Design the piece that joins a drone's motor to its arm, a 30 mm tube that ends 44.5 mm from the rotor's axis and has a 3.1 mm cross hole in its underside, 66 mm from that axis. Datum is the point where rotor and tube axes cross: the motor's 66 mm foot sits 12 mm above it on four M3 screws on a 50 mm circle, at 45° to the tube; a separate half-round cap closes over the tube with M3 screws 56 and 76 mm inboard, 21 mm to each side; and a cover with a 77 mm flange closes the underside 12 mm below, on four M3 screws on a 68 mm circle, also at 45° to the tube. Inside goes a 58 mm speed controller that must shed its heat, with power leads arriving from the tube through a 21.5 mm rubber bush and motor leads rising through a 17 mm hole 24 mm to one side. The rotor pulls up with 115 N and reacts with 2.7 N·m, in rain and spray, and we need 12,000 a year.

Holding the motor, housing the controller and cooling it call for one metal piece. At 12,000 a year a die casting in A380 pays for its tool, while milling would cut away most of a block.

The body is an upturned cup 80 mm across. Its 3 mm deck carries the motor above and takes the controller's heat spreader below, so heat passes straight into metal in the rotor's airflow.

Toward the arm, a half-round trough takes the tube. Lift acts about 65 mm from the clamp's middle: 115 × 0.065 = 7.5 N·m. Over the 20 mm between screw rows that is 370 N, shared by two M3 screws, so the ears are 9 mm deep for long threads. A cross screw from below enters the tube and sets the rotor upright.

The passage for the leads lies across the mould's draw and needs a slide; it is 20.6 mm at its mouth and grips the bush. Threads and motor holes are drilled in a jig, and paint protects the casting.

The model, in build123d:

```python
"""Motor mount."""

import functools
import math
from collections import namedtuple
from build123d import *

PITCHES = {3: 0.5, 4: 0.7, 5: 0.8}  # ISO 261 coarse threads
M3_CLEAR = 3.4
TUBE_D = 30
POD_D, POD_HALF, POD_DECK = 80, 12, 3
SADDLE_FROM, SADDLE_TO, SADDLE_D = -85, -44, 36
SADDLE_SCREWS = [(x, y) for x in (-76, -56) for y in (-21, 21)]
SADDLE_EAR_D = 9
SADDLE_EAR_H = 9
SADDLE_PIN_X = -66  # a cross screw sets the rotor upright on its tube
POD_PASSAGE_D = 20
MOTOR_SCREW_R, COVER_SCREW_R = 25, 34
PHASE_Y = 24
PHASE_HOLE_D = 17
GATE_LAND = 0.12  # a flat where the gate is trimmed
Bore = namedtuple("Bore", "at way d depth thread", defaults=[0])  # thread: how deep it is tapped; d is then the thread's size
UP, DOWN = (0, 0, 1), (0, 0, -1)
ON_FLOOR = (Align.CENTER, Align.CENTER, Align.MIN)
CUT = Mode.SUBTRACT


def tan(angle):
    return math.tan(math.radians(angle))


def polar(angle, along, across=0):
    c, s = math.cos(math.radians(angle)), math.sin(math.radians(angle))
    return along * c - across * s, along * s + across * c


def diagonals(radius):
    return [polar(45 + 90 * k, radius) for k in range(4)]


def figure(points, plane=Plane.XY, radius=0):
    with BuildSketch(plane, mode=Mode.PRIVATE) as sketch:
        Polygon(*points, align=None)
        if radius:
            fillet(sketch.vertices(), radius)
    return sketch.sketch


def round_z(profile, mode=Mode.ADD):
    """Revolves (diameter, z) points."""
    revolve(figure([(d / 2, z) for d, z in profile], Plane.XZ), Axis.Z, mode=mode)


def round_x(profile, mode=Mode.ADD):
    """Revolves (diameter, x) points."""
    revolve(figure([(x, -d / 2) for d, x in profile]), Axis.X, mode=mode)


def bar(d, start, end, draft=0, mode=Mode.ADD):
    """A round boss or hole that narrows by its draft toward the end."""
    way = Vector(end) - Vector(start)
    with Locations(Plane(start, z_dir=way)):
        if draft:
            Cone(d / 2, d / 2 - way.length * tan(draft), way.length, align=ON_FLOOR, mode=mode)
        else:
            Cylinder(d / 2, way.length, align=ON_FLOOR, mode=mode)


def block(low, high, mode=Mode.ADD):
    with Locations(low):
        Box(*(Vector(high) - Vector(low)), align=Align.MIN, mode=mode)


def seat(bore):
    """Where a screw's head bears at the mouth of a hole."""
    return Plane(bore.at, z_dir=-Vector(bore.way)).location


@functools.cache
def drilled_room(d, depth, thread):
    pilot = d - PITCHES[d] if thread else d
    tapped = [(d, -thread), (pilot, -thread)] if thread else []
    with BuildPart() as part:
        round_z([(0, 1), (d, 1), *tapped, (pilot, -depth), (0, -depth - 0.3 * pilot)])
    return part.part


def drill(bores):
    for size in dict.fromkeys(bore[2:] for bore in bores):
        with Locations(*[seat(bore) for bore in bores if bore[2:] == size]):
            add(drilled_room(*size), mode=CUT)


SADDLE_PIN = Bore((SADDLE_PIN_X, 0, -SADDLE_D / 2), UP, 3, 7, 5)
MOUNT_BORES = [SADDLE_PIN, *[Bore((x, y, 0), DOWN, 3, SADDLE_EAR_H + 3, SADDLE_EAR_H + 1.5) for x, y in SADDLE_SCREWS],
               *[Bore((x, y, -POD_HALF), UP, 3, 9, 7) for x, y in diagonals(COVER_SCREW_R)],
               *[Bore((x, y, POD_HALF), DOWN, M3_CLEAR, POD_DECK + 1) for x, y in diagonals(MOTOR_SCREW_R)]]
POD_ROOM = [(0, -POD_HALF), (POD_D - 5.5, -POD_HALF), (POD_D - 7, POD_HALF - POD_DECK - 1), (POD_D - 9, POD_HALF - POD_DECK),
            (0, POD_HALF - POD_DECK)]
SADDLE_BANDS = sorted({x for x, _ in SADDLE_SCREWS})


def saddle(end):
    """The tube clamp's barrel with a band at each pair of screws; its end faces lean for draft."""
    bands = [(SADDLE_D + rise, x + run) for x in SADDLE_BANDS for rise, run in ((0, -6), (2, -5), (2, 5), (0, 6))]
    with BuildPart() as part:
        round_x([(0, SADDLE_FROM - 1.5), (SADDLE_D, SADDLE_FROM + 0.3), *bands, (SADDLE_D, end - 0.3), (0, end + 1.5)])
    return part.part


def saddle_ears(z, height):
    with BuildSketch(Plane.XY.offset(z), mode=Mode.PRIVATE) as ears:
        with Locations(*[(x, 0) for x in SADDLE_BANDS]):
            SlotCenterToCenter(2 * SADDLE_SCREWS[1][1], SADDLE_EAR_D, rotation=90)
    extrude(ears.sketch, height, taper=2)


def motor_mount_casting():
    with BuildPart() as boss:  # for a screw of the cover
        with BuildSketch(Plane.XY.offset(POD_HALF - 2)):
            Circle(3.5)
            Rectangle(4.4, 7, align=(Align.MIN, Align.CENTER))
        extrude(amount=2 - 2 * POD_HALF, taper=1.2)
    with BuildPart() as trough:  # the room of the tube and the cap
        bar(TUBE_D, (-100, 0, 0), (0, 0, 0))
        block((-100, -30, 0), (0, 30, 20))
        split(bisect_by=Plane((SADDLE_TO, 0, -TUBE_D / 2), z_dir=(-1, 0, tan(2))))
    with BuildPart() as part:
        add(saddle(-34))
        saddle_ears(0, -SADDLE_EAR_H)
        add(trough.part, mode=CUT)
        round_z([(0, -20), (POD_D - 1.6, -20), (POD_D - 3.6, 0), (POD_D - 2.6, 20), (0, 20)], CUT)
        round_z([(0, -POD_HALF), (POD_D - 2, -POD_HALF), (POD_D - 0.7, 1 - POD_HALF), (POD_D, 0), (POD_D - 0.7, POD_HALF - 1),
                 (POD_D - 2.7, POD_HALF), (0, POD_HALF)])
        split(bisect_by=Plane.YZ.offset(POD_D / 2 - GATE_LAND), keep=Keep.BOTTOM)
        round_z(POD_ROOM, CUT)
        with PolarLocations(COVER_SCREW_R, 4, start_angle=45):
            add(boss.part)
        bar(POD_PASSAGE_D + 0.6, (SADDLE_TO, 0, 0), (-34, 0, 0), draft=2, mode=CUT)
        bar(PHASE_HOLE_D, (0, PHASE_Y, POD_HALF), (0, PHASE_Y, 0), draft=3, mode=CUT)
    return part.part


with BuildPart() as part:
    add(motor_mount_casting())
    drill(MOUNT_BORES)

result = part.part
```
